Track rollers sit on the ends of 20 mm axles and must not work off when the track's guide horns push them outward, with up to 1.6 kN in a turn. Each aluminium roller has a flat floor at the bottom of a recess 46 mm wide and 7 deep; the axle ends 0.5 mm below that floor and has an M8 thread for a screw, which clamps with about 10 kN. Nothing may stand out of the recess, where rubble scrapes past; a year's vehicles take 320.

The washer presses on the roller and not on the axle, because the axle stops 0.5 mm short. A 30 mm disc over the 20 mm bore leaves 391 mm² of contact, so 10 kN makes 26 MPa. Aluminium 6061-T6 is enough, and matches the roller in wet service.

It is 6 mm thick. That takes the whole countersink for the M8 head with 1.5 mm of straight hole below it, and keeps washer and screw 1 mm inside the recess.

Bar is turned, drilled, sunk and parted, then the back is faced. The outer edge has a 1 mm chamfer, and 8 mm of free room round the disc lets mud be picked out.

The part in FreeCAD (millimetres):

```python
"""Roller washer."""

import FreeCAD as App
import Part
from FreeCAD import Vector

CLEAR = {3: 3.4, 4: 4.5, 5: 5.5, 6: 6.6, 8: 9, 10: 11, 12: 13}
SUNK_HEAD = 2.24  # ISO 10642 head over thread
WASHER_T = 6


def half_section(points):
    """Face in the XZ plane from the corners (r, z) of a round piece."""
    corners = [Vector(r, 0, z) for r, z in points]
    return Part.Face(Part.makePolygon(corners + corners[:1]))


def washer_section(d, screw, t):
    head, hole = SUNK_HEAD * screw / 2, CLEAR[screw] / 2
    chamfer = 1
    return [
        (hole, 0),
        (d / 2, 0),
        (d / 2, t - chamfer),
        (d / 2 - chamfer, t),
        (head, t),
        (hole, t - head + hole),
    ]


ROLLER_WASHER_SECTION = washer_section(30, 8, WASHER_T)

washer = half_section(ROLLER_WASHER_SECTION).revolve(Vector(0, 0, 0), Vector(0, 0, 1), 360)

result = washer
Part.show(result)
```
